A soft suction cup needs a hollow connector to a robot's vacuum port, one for each of 50,000 units a year. The port is M5-6H, 5.5 mm deep, its mouth countersunk to 5.3 mm, in a flat face 10 mm across; fitters use wet thread sealant and a spanner, at 1 N m. The cup's neck is 9.2 mm across, with a flat top 8 mm across that must sit no more than 6 mm below the port face. Measured down from that top, the neck has a 3.8 mm bore to 3.8 mm, then a 5.6 mm pocket to about 5 mm, where a ramp starts to narrow it to a 4.4 mm throat at about 6.1 mm. The cup must seal on the connector, stay on under a 20 N pull, pass on a 10 N landing push and come off by hand for renewal. The connector may weigh 1.5 g, and the air carries oil mist.

Wet sealant and 1 N m load a hollow M5 stud hard, while the 1.5 g limit rules out brass, which would weigh 2.8 g in this shape. Aluminium 6061-T6 gives 0.9 g. The part is turned from 8 mm hexagon bar, whose flats take the spanner and whose end face covers the neck's flat top.

The stud is 5 mm long. A 4.0 mm relief lets its shoulder seat on the port face. The 2.5 mm air bore leaves a 0.75 mm wall there, stressed to about 185 MPa with sealant, against a yield of 240 MPa.

At the other end, a 4.4 mm shank stretches the neck's bore by 16% to seal. It is 3.5 mm long, 0.3 mm shorter than the bore, so the neck stays pressed against the 4.2 mm high hexagon. The 6 mm barb has a square back to carry the pull and a 30 degree lead from a 3.8 mm tip, which enters the unstretched bore. A 0.1 mm chamfer on its hooking edge spares the rubber.

CAD program (CadQuery, mm):

```python
"""Nipple."""

from math import ceil, cos, radians, tan
import cadquery as cq

COLLAR_D = 3.8  # stretched 16 % over the shank, which is the seal
COLLAR_L = 3.8  # long enough not to roll over the barb
COLLAR_SQUEEZE = 0.3  # between barb and hexagon; outlasts the moulding's 0.1 and the stretched collar's shortening
HEX_AF = 8.0  # ISO 272 spanner size
HEX_H = 4.2
HEX_CORNER_R = 0.3  # the soft corners of drawn and tumbled bar
HEX_CHAMFER_ANGLE = 30
HEX_BREAK = 0.15
THREAD_D = 5.0  # ISO 261 M5 x 0.8, right hand, for the robot's M5 port
PITCH = 0.8
THREAD_ANGLE = 60
THREAD_CREST_D = 4.9  # class 6g
THREAD_ROOT_D = 4.05
THREAD_ROOT_W = 0.2  # gives a pitch diameter of 4.40, in class 6g
STUD_L = 5.0
STUD_CHAMFER = 0.4
RELIEF_D = 4.0  # the weakest section: at 1 N m, 153 MPa dry and about 185 with wet sealant, under the least yield of 240; 1.5 N m with sealant would pass it, at about 278
RELIEF_W = 1.2  # shoulder to the middle of the relief's 45 degree flank
RELIEF_R = 0.4
BORE_D = 2.5
BORE_BREAK = 0.1
SHANK_D = 4.4
SHANK_L = COLLAR_L - COLLAR_SQUEEZE  # holds the neck against the hexagon
BARB_D = 6.0  # hooks 0.8 a side under the stretched collar
BARB_L = 2.3
BARB_TIP_D = COLLAR_D  # enters the free collar
BARB_ANGLE = 30  # lead-in
BARB_BREAK = 0.1  # spares the rubber
HEX_AC = HEX_AF / cos(radians(30))
HEX_CHAMFER_H = (HEX_AC - HEX_AF) / 2 * tan(radians(HEX_CHAMFER_ANGLE))
STUD_END = HEX_H + STUD_L
RELIEF_DEPTH = (THREAD_CREST_D - RELIEF_D) / 2
RELIEF_TOP = HEX_H + RELIEF_W + RELIEF_DEPTH / 2
THREAD_RUN_OUT = HEX_H + RELIEF_W - PITCH / 2
THREAD_TURNS = ceil((STUD_END - THREAD_RUN_OUT) / PITCH)
BARB_END = -SHANK_L - BARB_L
BARB_LEAD_L = (BARB_D - BARB_TIP_D) / 2 / tan(radians(BARB_ANGLE))


def thread_groove():
    """One turn of the thread's vee, rising from z = 0."""
    root, mouth = THREAD_ROOT_D / 2, THREAD_D / 2
    half_mouth = THREAD_ROOT_W / 2 + (mouth - root) * tan(radians(THREAD_ANGLE / 2))
    helix = cq.Wire.makeHelix(PITCH, PITCH, THREAD_D / 2)
    return (
        cq.Workplane("XZ")
        .polyline([(root, -THREAD_ROOT_W / 2), (mouth, -half_mouth), (mouth, half_mouth), (root, THREAD_ROOT_W / 2)])
        .close()
        .sweep(cq.Workplane(obj=helix), isFrenet=True)
    )


groove = thread_groove()

# Hexagon, its corners chamfered on the lathe
nipple = cq.Workplane("XY").polygon(6, HEX_AC).extrude(HEX_H).edges("|Z").fillet(HEX_CORNER_R)
hex_chamfers = (
    cq.Workplane("XZ")
    .polyline([(HEX_AF / 2, HEX_H), (HEX_AC / 2, HEX_H - HEX_CHAMFER_H), (HEX_AC / 2, HEX_H)])
    .close()
    .polyline([(HEX_AC / 2 - HEX_BREAK, 0), (HEX_AC / 2, 0), (HEX_AC / 2, HEX_BREAK)])
    .close()
    .revolve(360, (0, 0, 0), (0, 1, 0))
)
nipple = nipple.cut(hex_chamfers)

# Stud, with a relief that lets the shoulder seat on the port's face
stud = (
    cq.Workplane("XZ")
    .moveTo(0, 0)
    .lineTo(THREAD_D / 2, 0)
    .lineTo(THREAD_D / 2, HEX_H)
    .lineTo(RELIEF_D / 2 + RELIEF_R, HEX_H)
    .tangentArcPoint((RELIEF_D / 2, HEX_H + RELIEF_R), relative=False)
    .lineTo(RELIEF_D / 2, RELIEF_TOP - RELIEF_DEPTH)
    .lineTo(THREAD_CREST_D / 2, RELIEF_TOP)
    .lineTo(THREAD_CREST_D / 2, STUD_END - STUD_CHAMFER)
    .lineTo(THREAD_CREST_D / 2 - STUD_CHAMFER, STUD_END)
    .lineTo(0, STUD_END)
    .close()
    .revolve(360, (0, 0, 0), (0, 1, 0))
)
nipple = nipple.union(stud)

# Thread
for turn in range(THREAD_TURNS):
    nipple = nipple.cut(groove.translate((0, 0, THREAD_RUN_OUT + turn * PITCH)))

# Spigot: the shank, and the barb whose square back carries the load
spigot = (
    cq.Workplane("XZ")
    .polyline([
        (0, BARB_END),
        (BARB_TIP_D / 2, BARB_END),
        (BARB_D / 2, BARB_END + BARB_LEAD_L),
        (BARB_D / 2, -SHANK_L - BARB_BREAK),
        (BARB_D / 2 - BARB_BREAK, -SHANK_L),
        (SHANK_D / 2, -SHANK_L),
        (SHANK_D / 2, 0),
        (0, 0),
    ])
    .close()
    .revolve(360, (0, 0, 0), (0, 1, 0))
)
nipple = nipple.union(spigot)

# Air passage
bore = cq.Workplane("XY", origin=(0, 0, BARB_END)).circle(BORE_D / 2).extrude(STUD_END - BARB_END)
nipple = nipple.cut(bore)
nipple = nipple.faces("<Z or >Z").edges(cq.selectors.RadiusNthSelector(0)).chamfer(BORE_BREAK)

result = nipple
```
